Under a survey vehicle's hull, behind its velocity log, sit trim weights that need holding and a smooth cover. Datum: hull axis at the log's centre; x aft, z down; mm.

Requirements:
- Fit a hull of radius 115.
- Clear the log's round flange, radius 62, whose face is at z 135; stay no deeper than that face.
- End before x 348, where this section of the hull ends.
- Fix to two M6 threaded bosses at x 104 and 204, 20 across, faces at z 116.9, thread 10.5 deep.
- Hold two steel plates, each 170 × 48 × 4 with corners rounded to 4, and 0.26 kg, stacked on those bosses and centred between them; the screws pass through them.
- Plates must come out for retrimming.
- Sea water, 5 knots; free flooding.
- 15 a year.

At 15 a year a curved cover with a pocket is a job for sintered nylon: PA12 doesn't rust, and needs no mould.

The body is 56 wide. A pocket of 171 × 49 leaves side walls of 3.5 and half a millimetre round the plates. Its floor lies at z 124.9, exactly two plates below the bosses, so the screws clamp fairing and plates together and nothing rattles. That takes a full stack: for each plate that comes out, a blank of the same size must go in, or 4 stays open and the screws only pull the fairing against the hull.

The underside is at z 134, 1 above the log's face. That leaves 9.1 of nylon under the pocket, enough to sink M6 countersunk heads. An M6 × 25 screw then reaches 7.9 into its boss.

The front is hollowed to radius 63, for 1 of clearance round the log. Round x 239 the belly turns up toward the hull through a 200 radius, so the flow leaves gently, and ends at x 319. The hull side is cut at radius 115.3 for print tolerance.

The part in CadQuery (millimetres):

```python
"""Belly fairing. It carries the trim weights."""

import math
import cadquery as cq

HULL_R = 115
GAP = 0.3
BOSS_FLANGE_T = 2.5
BOSS_SPOT_D = 21
LOG_X = 506
LOG_D = 124
BELLY_Z, BELLY_KNEE_X, BELLY_END = 134, 745, 825
BELLY_W, BELLY_SCREW_XS, TRIM_SIZE, TRIM_COUNT = 56, (610, 710), (170, 48, 4), 2
CLEARANCE = {2.5: 2.9, 3: 3.4, 4: 4.5, 5: 5.5, 6: 6.6, 10: 10.2, 16: 16.25}

BOSS_SEAT_R = math.floor(10 * math.sqrt(HULL_R ** 2 - BOSS_SPOT_D ** 2 / 4) - 1) / 10
BOSS_FACE_R = BOSS_SEAT_R + BOSS_FLANGE_T  # a fitting bears on this face, so its screw's pull doesn't pass through the wall


def cut_hull(part, length, play=GAP):
    """Fits the part to the hull, whose axis is its x axis."""
    return part.cut(cq.Workplane("YZ").circle(HULL_R + play).extrude(length, both=True))


TRIM_X, TRIM_TOP = sum(BELLY_SCREW_XS) / 2 - LOG_X, BOSS_FACE_R + TRIM_COUNT * TRIM_SIZE[2]

knee, end = BELLY_KNEE_X - LOG_X, BELLY_END - LOG_X
part = (
    cq.Workplane("XZ")
    .polyline([(40, HULL_R - 5), (40, BELLY_Z), (knee, BELLY_Z), (end, HULL_R + 1.8), (end, HULL_R - 5)])
    .close()
    .extrude(BELLY_W / 2, both=True)
    .edges(cq.selectors.NearestToPointSelector((knee, 0, BELLY_Z)))
    .fillet(200)
)
part = (
    part.faces("|Y")
    .edges()
    .filter(lambda e: e.Center().z > HULL_R + 4 and e.Center().x > 41)
    .fillet(3)
)
part = part.cut(cq.Workplane("XY").circle(LOG_D / 2 + 1).extrude(BELLY_Z + 1, both=True))
part = cut_hull(part, end + 1)

trim_pocket = (
    cq.Workplane("XY", origin=(TRIM_X, 0, TRIM_TOP))
    .rect(TRIM_SIZE[0] + 1, TRIM_SIZE[1] + 1)
    .extrude(-30)
    .edges("|Z")
    .fillet(3)
)
part = part.cut(trim_pocket)

# clearance holes, countersunk for ISO 10642
part = (
    part.copyWorkplane(cq.Workplane("XY", origin=(0, 0, BELLY_Z)))
    .pushPoints([(x - LOG_X, 0) for x in BELLY_SCREW_XS])
    .cskHole(CLEARANCE[6], round(2.24 * 6, 2), 90)
)

result = part
```
